Slurry at 16 bar and 95 °C passes one way through this housing of a DN50 knife gate valve, on wet sites; shell test 24 bar, 800 a year. From pipe axis and mid-length, it fits 43 mm between PN16 flanges (raised face 102 mm, four M16 on 125 mm, straddling the centre lines), guides a 74 × 6 mm gate with round edges that lifts 65 mm, and stops its round, 45° bevelled end against 4.0 kN while pressing it 0.4 mm downstream. Downstream it seats a rubber ring (lip 59 mm, heel 66 mm, 11 mm out), its 54 mm press-in sleeve (18 mm out) and a 72 × 3 mm slide ring (face 3.4 mm out); above are 6 mm packing from 76 to 93 mm, gland studs M8 at ±60 mm, and two frame plates 28 mm out, on M8 bolts at ±19.5 mm, 97 mm up.

The short length between the flanges decides the construction. A split body would need a joint where the flange bolts already are, and milling from solid wastes most of the block, so I sand cast it in ductile iron with cored passages. Epoxy powder protects the outside.

Two 45° wedges meet the gate's bevel, press it onto its seat and stop it. Between and beside them a 45° ramp lets solids out into the 55 mm inlet; a plain pocket would pack with grit and hold the gate off. Wedges and seat grooves are cut from upstream in one set-up, so they stay true to each other.

The lower M16 holes run through their lugs. Upper ones drilled as deep would break into the 77 mm gate slot, so they are blind, with 8 mm of thread. They need studs, a soft gasket and limited torque.

The packing box is 86 × 18 mm. Under it a 75 × 7 mm throat leaves 0.5 mm round the gate and keeps the packing in.

The model, in build123d:

```python
"""Body."""

import math
from build123d import *

BORE, FACE_TO_FACE, RAISED_D, BOLT_CIRCLE = 55, 43, 102, 125
FACE_X = FACE_TO_FACE / 2
RIM_D, WAIST_D, LUG_R, LUG_X, LUG_GAP = 107, 92, 17, 19.5, 14
LUG = BOLT_CIRCLE / 2 * math.sin(math.radians(45))
LUG_THREAD, LUG_HOLE = 8, 11  # the upper M16 holes end beside the gate slot; they take studs, with nuts at 40 N m on a rubber gasket
RINGS, RING_DEPTH = (37.5, 43.5), 0.6  # V grooves that grip the flange gasket
CHEST_X, NECK_W, BOX_X, BOX_W, BOX_Z = 10, 59, 15.5, 100, 70
DECK_L, DECK_W, DECK_Z, DECK_T, EAR_R, EAR_Z = 140, 37, 98, 7, 9, 84
PAD_X, PAD_Z, PAD_THREAD, PAD_HOLE = 28, (86, 105), 14, 16
STUD_Y = 60
SLOT_W, SLOT_T, SLOT_TOP = 77, 9, 71  # cored gate slot
RELIEF_W, RELIEF_X, RELIEF_TOP = 56, 6, 66  # room for solids upstream of the gate
OUTLET_D = 52
RETAINER_SEAT = (54, -18)
HEEL_GROOVE, SLIDE_SEAT = (66, -11, -8), (73, -6.4)  # diameter, floor, top
SUMP_R, SUMP_SPAN, RAMP_X = 40.5, 50, 14  # a 45 degree ramp, this many degrees to each side, flushes the room under the gate
WEDGE_Y, WEDGE_W = 11, 8  # two 45 degree wedges stand in it
ARROW_Z, ARROW_L, ARROW_W, ARROW_H = 77, 20, 9, 1.5  # flow arrow on the +x end of the packing box
DRAFT, EDGE_R, BLEND = 1.5, 1.5, 2
GATE_W = 74
GATE_T = 6
LAND = 2
WEDGE_X = GATE_W / 2 + LAND - GATE_T / 2 - SUMP_R  # where the cone of bevel and wedges meets the sump's floor
LIP_W = 2.5
SHIFT = 0.4
SLIDE_X, LIP_D = -GATE_T / 2 - SHIFT, RETAINER_SEAT[0] + 2 * LIP_W
THROAT = (GATE_W + 1, GATE_T + 1)  # milled slots in body and gland, which follow the gate's round edges and shut the packing in
BRAID = 6
BOX_FLOOR = 76
POCKET = (GATE_W + 2 * BRAID, GATE_T + 2 * BRAID)
PLATE_W = 55
BOLT_Y = 19.5
BOLT_Z = (97, 211)
DOWN = (Align.CENTER, Align.CENTER, Align.MAX)
FAR = Plane((0, 0, 0), (-1, 0, 0), (0, 1, 0))
SIDES = (1, -1)
BODY_INSIDE = [(OUTLET_D / 2, -FACE_X), (OUTLET_D / 2, RETAINER_SEAT[1]), (RETAINER_SEAT[0] / 2, RETAINER_SEAT[1]), (RETAINER_SEAT[0] / 2, HEEL_GROOVE[1]),
               (LIP_D / 2, HEEL_GROOVE[1]), (LIP_D / 2, 0), (BORE / 2, 0), (BORE / 2, FACE_X)]


def turned(outline, bore=0, grooves=()):
    """A solid of revolution about z, closed at the bore, less outside grooves (root diameter, from, to)."""
    with BuildPart() as solid:
        with BuildSketch(Plane.XZ):
            with BuildLine():
                Polyline((bore / 2, outline[0][1]), *outline, (bore / 2, outline[-1][1]), close=True)
            make_face()
            for root, low, high in grooves:
                with Locations((root / 2, low)):
                    Rectangle(20, high - low, align=Align.MIN, mode=Mode.SUBTRACT)
        revolve(axis=Axis.Z)
    return solid.part


def disc(d, low, high):
    return Solid.make_cylinder(d / 2, high - low, Plane.XY.offset(low))


def drilled(*steps):
    """Stepped hole (diameter, depth) down from the current places."""
    for d, depth in steps:
        Cylinder(d / 2, depth, align=DOWN, mode=Mode.SUBTRACT)


def on(plane, x, y, z):
    return Pos(x, y, z) * plane.location


def drafted(outline, half, draft=DRAFT):
    """A cast block that narrows to both sides of the parting, z = 0."""
    with BuildPart() as block:
        extrude(outline.face(), half, (0, 0, 1), taper=draft)
        mirror(about=Plane.XY)
    return block.part


def band(width, low, high, corner=3):
    with BuildSketch() as outline, Locations((0, (low + high) / 2)):
        RectangleRounded(width, high - low, corner)
    return outline.sketch


def body_casting(stock=0):
    """The body lies with the pipe along z, flow toward -z, and the gate lifts along +y."""
    with BuildPart() as flange:
        with BuildSketch(Plane.XY.offset(LUG_GAP / 2)) as rim:
            Circle(RIM_D / 2)
            for angle in (45, 135):
                SlotCenterToCenter(BOLT_CIRCLE, 2 * LUG_R, rotation=angle)
            fillet(rim.vertices().filter_by(lambda v: abs(math.hypot(v.X, v.Y) - RIM_D / 2) < 0.01), 6)
        extrude(amount=LUG_X - LUG_GAP / 2, taper=DRAFT)
        fillet(flange.faces().filter_by(Axis.Z).edges(), EDGE_R)
        with BuildSketch(Plane.XY.offset(LUG_X)):
            Circle(RAISED_D / 2 + 0.1)
        extrude(amount=FACE_X + stock - LUG_X, taper=3)
    with BuildPart() as deck:
        for length, width, low, high in ((DECK_L, DECK_W, DECK_Z - DECK_T, DECK_Z), (2 * (STUD_Y + EAR_R), 2 * EAR_R, EAR_Z, DECK_Z - 1)):
            with BuildSketch(Plane.XZ.offset(-high)):
                SlotOverall(length, width)
            add(extrude(amount=high - low, mode=Mode.PRIVATE) & drafted(band(length + 10, low, high, 1), width / 2 + 1))
    with BuildSketch() as chest:
        Circle(WAIST_D / 2)
        Rectangle(WAIST_D, BOX_Z + 5, align=(Align.CENTER, Align.MIN))
    with BuildSketch() as box:
        Rectangle(NECK_W, BOX_Z, align=(Align.CENTER, Align.MIN))
        with Locations((0, BOX_Z)):
            Rectangle(BOX_W, DECK_Z - BOX_Z - 2, align=(Align.CENTER, Align.MIN))
        fillet(box.vertices(), 3)
    with BuildPart() as casting:
        add(drafted(box.sketch, BOX_X))
        fillet(casting.faces().filter_by(Axis.Z).edges(), BLEND)
        for feature, radius in (([flange.part, flange.part.mirror(Plane.XY)], BLEND), (drafted(chest.sketch, CHEST_X), 1.2), (deck.part, BLEND),
                                (drafted(band(PLATE_W, *PAD_Z), PAD_X + stock), BLEND)):
            add(feature)
            fillet(casting.edges(Select.NEW), radius)
        with BuildSketch(Plane.YZ.offset(BOX_W / 2 - 1)), Locations((ARROW_Z, 0)):
            half = [(ARROW_W / 2, 0), (ARROW_W / 5, 0.5), (ARROW_W / 6, ARROW_L / 2)]
            Polygon((0, -ARROW_L / 2), *half, *[(-u, v) for u, v in reversed(half)], align=None)
        add(extrude(amount=ARROW_H + 2, mode=Mode.PRIVATE) & drafted(band(BOX_W + 2 * ARROW_H, BOX_Z, DECK_Z, 1), BOX_X))
    return casting.part


def cone(x):
    """The sump's room, which narrows upstream at 45 degrees from x."""
    return turned([(SUMP_R + SLOT_T, x - SLOT_T), (BORE / 2 - 3, x + SUMP_R - BORE / 2 + 3)]) & disc(2 * SUMP_R, -SLOT_T / 2, FACE_X)


def gate_slot(stock=0):
    with BuildPart() as wedges:
        with Locations(*[(s * WEDGE_Y, -BORE / 2) for s in SIDES]):
            Box(WEDGE_W, SUMP_R, FACE_TO_FACE)
        add(cone(WEDGE_X - stock), mode=Mode.SUBTRACT)
    with BuildPart() as slot:
        add(cone(RAMP_X + BORE / 2 - SUMP_R))
        with BuildSketch():
            Polygon((0, 0), *[(-s * WAIST_D * math.tan(math.radians(SUMP_SPAN)), -WAIST_D) for s in SIDES], align=None)
        extrude(amount=FACE_X, both=True, mode=Mode.INTERSECT)
        with BuildSketch(Plane.XZ):
            SlotOverall(SLOT_W, SLOT_T)
        extrude(amount=-SLOT_TOP)
        with BuildSketch(Plane.XZ):
            SlotOverall(SLOT_W, SLOT_T)
            split(bisect_by=Plane.YZ, keep=Keep.BOTTOM)
        revolve(axis=Axis.Z, revolution_arc=180)
        add(wedges.part, mode=Mode.SUBTRACT)
        extrude(band(RELIEF_W, 0, RELIEF_TOP), RELIEF_X, taper=DRAFT)
    return slot.part


with BuildPart() as body:
    add(body_casting())
    add([gate_slot(), turned(BODY_INSIDE), disc(*HEEL_GROOVE), disc(*SLIDE_SEAT, SLIDE_X)], mode=Mode.SUBTRACT)
    for size, floor in ((POCKET, BOX_FLOOR), (THROAT, SLOT_TOP)):
        with BuildSketch(Plane.XZ.offset(-floor)):
            SlotOverall(*size)
        extrude(amount=floor - PAD_Z[1], mode=Mode.SUBTRACT)
    with BuildSketch(Plane.XZ), Locations(*[(r, s * FACE_X) for r in RINGS for s in SIDES]):
        RegularPolygon(RING_DEPTH, 4)
    revolve(axis=Axis.Z, mode=Mode.SUBTRACT)
    faces = (Plane.XY, Plane.XY.rotated((0, 180, 0)))
    with Locations(*[face.offset(LUG_X) for face in faces]):
        with Locations((-LUG, LUG), (LUG, LUG)):
            drilled((16, LUG_THREAD), (14, LUG_HOLE))
        with Locations((-LUG, -LUG), (LUG, -LUG)):
            drilled((16, LUG_X))
    with Locations(*[face.offset(PAD_X) for face in faces]), Locations((-BOLT_Y, BOLT_Z[0]), (BOLT_Y, BOLT_Z[0])):
        drilled((8, PAD_THREAD), (6.8, PAD_HOLE))
    with Locations(*[on(FAR, s * STUD_Y, DECK_Z, 0) for s in SIDES]):
        drilled((8, DECK_Z - EAR_Z))

result = body.part
```
